- Side wall of the shaft behind a load port in which its door is lowered, so that the tool's robot cannot touch it. It stands in the wafers' clean air and may shed nothing.
- Datum: the tool's wall plane, the port's middle, and the middle of the shaft's height.
- The bulkhead, in the wall plane, has holes for M4 screws 195 mm from the middle, at heights 0 and ±240 mm. They are driven from the room's side.
- A flat rear cover, 414 x 660 x 1.5 mm and 1.1 kg, has holes at the same places. It must come off straight backward. Its screw heads, 2.2 mm high, may end 100 mm behind the wall at most.
- The door passes 183.5 mm from the middle; a mapping frame's arms pass out to 200.7 mm.
- The wall's opening ends at 210 mm.
- One each side, 800 a year.

Little room is left between what moves and the wall's opening: from 200.7 to 210 mm. Sheet fits. A web 1.5 mm thick with its outside at 207 mm leaves 4.8 mm to the mapping frame and 3 to the opening.

Depth is counted back from the limit: 100 less the heads' 2.2 and the cover's 1.5 gives 96.3 mm. Two flanges make the sheet a channel, one for the bulkhead and one for the cover. They are 20 mm wide and end 3.5 mm short of the door, and the frame's arms run between them.

Loose nuts would have to be held inside the shaft, so each flange has three 5.4 mm holes for pressed-in M4 nuts. The pattern is the same upside down, and one part serves both sides.

5052 folds well and can be anodised, so no paint stands in the wafers' air. Each cheek is 660 mm long, like the cover.

The part in CadQuery (millimetres):

```python
"""Rear cheek."""

import cadquery as cq


def grid(us, vs):
    return [(u, v) for u in us for v in vs]


def pair(half, middle=0):
    return (middle - half, middle + half)


def row(count, pitch, middle=0):
    return [middle + pitch * (k - (count - 1) / 2) for k in range(count)]


CLINCH = {3: (4.2, 6.3, 1.5), 4: (5.4, 7.9, 2)}  # hole, body, height
REAR_X = 207
REAR_Y = 96.3
REAR_H = 660
REAR_FLANGE = 20
REAR_T = 1.5
REAR_HOLES = grid(pair(195), row(3, 240))

inside = (
    cq.Workplane("XY", origin=(REAR_X - REAR_FLANGE, REAR_T, -REAR_H / 2))
    .box(REAR_FLANGE - REAR_T, REAR_Y - 2 * REAR_T, REAR_H, centered=False)
    .edges("|Z and >X")
    .fillet(REAR_T)
)

cheek = (
    cq.Workplane("XY", origin=(REAR_X - REAR_FLANGE, 0, -REAR_H / 2))
    .box(REAR_FLANGE, REAR_Y, REAR_H, centered=False)
    .edges("|Z and >X")
    .fillet(2 * REAR_T)
    .cut(inside)
    .copyWorkplane(cq.Workplane("XZ"))
    .pushPoints([(x, z) for x, z in REAR_HOLES if x > 0])
    .circle(CLINCH[4][0] / 2)
    .cutThruAll()
)

result = cheek
```
